On top of a cargo drone's hub, a lid has to close the opening over a fuse board and keep out rain and propeller wash. All distances run from the hub's centre along the lid's middle line. The lid drops into an opening in the 1.5 mm top cover, from 181.6 to 422.4 mm, 92.9 mm wide at the inner end and 292.3 mm at the outer, with 4.4 mm corner radii. It should lie flush.

Below is a 4 mm plate with a window from 200 to 404 mm, edged by a 5 mm wide foam seal that stands 0.5 mm proud. The plate has M4 threads at 189 mm (41.5 mm either side), 302 mm (88.3 mm either side) and 415 mm (135.1 mm either side and on the middle line). We need 96 a year.

The lid has to lie flush, seal on the foam and come off for a fuse change. Flat 5052 sheet of the cover's own 1.5 mm does this with one laser cut and no bends.

The outline is the opening less a gap of 0.4 mm all round: 240 mm long, 92 mm wide at the inner end and 291 mm at the outer. Corners of 4 mm radius keep the gap even.

Seven 4.5 mm holes match the plate's threads and leave 0.5 mm of play on an M4 screw. They lie 7 mm in from the edges, outside the foam, so no screw pierces the seal. The extra one in the middle of the wide end halves a span of 270 mm, where a thin sheet would otherwise lift off the foam. The lid weighs about 185 g.

The model, in CadQuery:

```python
"""Hatch."""

import math
import cadquery as cq

ARMS = 8
SECTOR = 360 / ARMS
CLEAR = {4: 4.5, 5: 5.5, 6: 6.6, 8: 9}
COVER_T = 1.5
HATCH_IN, HATCH_OUT, HATCH_SIDE = 182, 422, 27  # from the centre, and from an arm's axis
HATCH_SCREW_IN = 7


def cos(degrees):
    return math.cos(math.radians(degrees))


def tan(degrees):
    return math.tan(math.radians(degrees))


HATCH_HOLES = [(x, s * (x * tan(SECTOR / 2) - (HATCH_SIDE + HATCH_SCREW_IN) / cos(SECTOR / 2)))
               for x in (HATCH_IN + HATCH_SCREW_IN, (HATCH_IN + HATCH_OUT) / 2, HATCH_OUT - HATCH_SCREW_IN) for s in (-1, 1)] + [(HATCH_OUT - HATCH_SCREW_IN, 0)]


def sector_window(inner, outer, side, corner):
    """A trapezium between two arms, its sides that far from their axes."""
    near, far = (a * tan(SECTOR / 2) - side / cos(SECTOR / 2) for a in (inner, outer))
    points = [(inner, -near), (outer, -far), (outer, far), (inner, near), (inner, -near)]
    return cq.Sketch().polygon(points).vertices().fillet(corner).reset()


hatch = (
    cq.Workplane("XY")
    .placeSketch(sector_window(HATCH_IN, HATCH_OUT, HATCH_SIDE, 4))
    .extrude(COVER_T)
    .faces(">Z").workplane(origin=(0, 0, 0))
    .pushPoints(HATCH_HOLES)
    .hole(CLEAR[4])
)

result = hatch
```
